Two small plastic rollers with 4.1 mm bores spin on this axle, up to about 2,900 rpm, while they press a sealing strip down with a newton or so. It passes through 4 mm holes in two arms whose outer faces are 53.9 mm apart, must come out again for service, and may stand out no more than 4 mm beyond either arm. Dust reaches it and nobody will oil it; 2,000 are needed each year.

Strength is no issue at a newton of load, so rust and wear on the plastic decide. I use ground 303 stainless rod, which has a smooth surface as bought and turns easily. Only the ends are worked: faced, chamfered by 0.3 mm and grooved.

The diameter of 3.97 mm slides through the 4 mm holes and leaves the rollers 0.13 mm of play to spin without oil. Each end has a groove 3.2 mm in diameter and 0.7 wide for a standard E-clip, which comes off without harm to the arms. The grooves' inner edges are 54 mm apart, so the clips sit just outside the arms with about 0.3 mm of end play. The length of 57.6 mm leaves 1.1 mm of metal beyond each groove to back the clip.

CAD program (CadQuery, mm):

```python
"""Roller pin."""

import cadquery as cq

pin_d = 3.97
pin_l = 57.6
pin_groove_d = 3.2
pin_groove_w = 0.7
pin_groove_y = 27
pin_edge = 0.3
diameter = pin_d
length = pin_l
groove_d = pin_groove_d
groove_w = pin_groove_w
groove_z = pin_groove_y
edge = pin_edge

pin = (
    cq.Workplane("XY")
    .cylinder(length, diameter / 2)
    .edges("%CIRCLE")
    .chamfer(edge)
)

grooves = (
    cq.Workplane("XZ")
    .pushPoints(
        [((groove_d + diameter) / 2, s * (groove_z + groove_w / 2)) for s in (-1, 1)]
    )
    .rect(diameter, groove_w)
    .revolve(360, (0, 0, 0), (0, 1, 0))
)

result = pin.cut(grooves)
```
